Needed: 600 a year, for the tip cleaners of a soldering robot. An air nozzle is aimed by hand on an upright rod; this part holds the rod to the front of the cleaner's box.

All sizes are from the midpoint of two M3 nuts in the box's front wall:
- The nuts are 12.5 mm to the left and right.
- The rod is 5 mm thick and its axis is 7 mm ahead of the wall. It reaches from 14 mm below to 62 mm above.
- An air union, 17 mm across, sits 28 mm below on the same centreline.
- The rod must turn and slide for setting, then lock.
- The jet pushes back with up to 1 N. Take 10 N at the rod's top for a hand that aims the nozzle.

Aiming by hand is the main load: 10 N acts 58 mm above the bracket, so the rod wants a long bore rather than a thin ring. A T shape gives that with little metal. The bar, 36 × 8 mm, takes the two screws; the stem, 12 mm wide, runs on down to the rod's lower end. The bore is 5.05 mm wide and 18 mm long, and the stem still ends 5.5 mm above the air union.

The piece is milled from 6061 and is 14 mm thick, which puts the bore in the middle with 4.5 mm of metal before and behind it. An M3 set screw in the front wall locks the rod. The mounting screws' heads are sunk 3 mm, so the front is flush.

CAD program (OpenSCAD, mm):

```openscad
// Rod bracket, drawn on its back from the midpoint of the two nuts: y is up, and z runs ahead from the box's wall at z = 0.
// So UP in the code is ahead in place, and REAR is up.

$fn = 96;

SIDES = [-1, 1];
CLEAR = 3.4;  // M3
SINK = 6;
NOZZLE_ROD_D = 5;
AIR_ROD_Y = 7;
AIR_ROD_Z = 34;
TEE_Z = 48;
TEE_SCREWS = 25;
eps = 0.01;


// A hole down from the origin, open at the top.
module drill(d, depth) {
    translate([0, 0, -depth]) cylinder(d = d, h = depth + eps);
}

module counterbore(depth, sink) {
    drill(CLEAR, depth);
    drill(SINK, sink);
}

module outline() {
    offset(r = -2.5) offset(delta = 2.5) {
        offset(r = 1) square([36 - 2, 8 - 2], center = true);
        translate([-6, AIR_ROD_Z - TEE_Z]) square([12, TEE_Z - AIR_ROD_Z]);
    }
}

module bracket() {
    difference() {
        linear_extrude(2 * AIR_ROD_Y) outline();
        for (i = SIDES)
            translate([i * TEE_SCREWS / 2, 0, 2 * AIR_ROD_Y])
                counterbore(2 * AIR_ROD_Y + eps, 3);
        translate([0, 4, AIR_ROD_Y]) rotate([-90, 0, 0])
            drill(NOZZLE_ROD_D + 0.05, 4 + TEE_Z - AIR_ROD_Z + eps);
        translate([0, -8, 2 * AIR_ROD_Y]) drill(3, AIR_ROD_Y);
    }
}

bracket();
```
